Customers of a wafer grinder bring their own diamond cup wheels. This part carries the wheel on the spindle's nose. Positions run forward from the part's back.

- Spindle: a 1:5 taper, 39.6 mm across at the back and narrowing forward. A nut 50 mm across, on an M30 thread, presses from the front at 25 mm.
- A 4 mm drive pin stands out of the taper, centred 4.5 mm forward. Its tip is 22 mm from the axis.
- Wheel: 200 mm across, bore 60 mm, web 10 mm thick, four M6 screws on a 90 mm circle. Its back lies 17 mm forward.
- The spindle, with this part on it, slides in through an opening 119 mm high.
- Up to 2040 rpm and 7 N m. The wheel's rim takes 1400 N of thrust, 98 mm off the axis.
- Water and abrasive slurry all day.

Make 40 a year.

Slurry reaches the flange, so it is turned from 304 stainless, then ground and balanced for 2040 rpm.

The taper centres it without play, and grinding thrust pushes it further on. A slot in the back takes the drive pin. It is 4.2 mm wide and 7.5 mm deep, and it ends beyond the pin's tip, so the flange seats on the taper.

The disc is 112 mm across, which passes the 119 mm opening with 3.5 mm above and below and leaves 8 mm of metal outside the M6 threads. It bears out to 55.5 mm, so the thrust overhangs by only 42.5 mm and tips the wheel with 1400 x 0.0425 = 60 N m.

At 17 mm thick, the disc gives an M6 x 20 screw its full 10 mm of thread behind the web. The pilot is 59.97 mm, a close sliding fit in the wheel's bore. Its end takes the nut.

The model, in CadQuery:

```python
"""Wheel flange. z runs forward on the spindle's axis; the part's back lies at z = 23, so the brief's positions are z - 23."""

import cadquery as cq

WHEEL_PCD = 90
JOURNAL = 40
TAPER_S0 = 21
TAPER = 1 / 5
FLANGE_S0 = 23
FLANGE_S = 40
PILOT_D = 60
PILOT_S = 48
DRIVE_SLOT_W = 4.2
DRIVE_SLOT_R = 23
DRIVE_SLOT_DEEP = 7.5
SLINGER_D = 112


def turned(profile):
    """Revolves a closed profile of (diameter, z) about z."""
    return (
        cq.Workplane("XZ")
        .polyline([(d / 2, z) for d, z in profile])
        .close()
        .revolve(360, (0, 0, 0), (0, 1, 0))
    )


def taper_d(s):
    return JOURNAL - TAPER * (s - TAPER_S0)


d = SLINGER_D
hole = 6
pcd = WHEEL_PCD

flange = turned([
    (taper_d(FLANGE_S0), FLANGE_S0),
    (d - 1, FLANGE_S0),
    (d, FLANGE_S0 + 0.5),
    (d, FLANGE_S - 0.5),
    (d - 1, FLANGE_S),
    (PILOT_D - 0.03, FLANGE_S),
    (PILOT_D - 0.03, PILOT_S - 1),
    (PILOT_D - 2, PILOT_S),
    (taper_d(PILOT_S), PILOT_S),
])

bolt_holes = (
    cq.Workplane("XY", origin=(0, 0, FLANGE_S0))
    .polarArray(pcd / 2, 45, 360, 4)
    .circle(hole / 2)
    .extrude(FLANGE_S - FLANGE_S0)
)

drive_slot = (
    cq.Workplane("XY", origin=(0, 0, FLANGE_S0))
    .center(0, DRIVE_SLOT_R / 2)
    .slot2D(DRIVE_SLOT_R + DRIVE_SLOT_W, DRIVE_SLOT_W, 90)
    .extrude(DRIVE_SLOT_DEEP)
)

result = flange.cut(bolt_holes).cut(drive_slot)
```
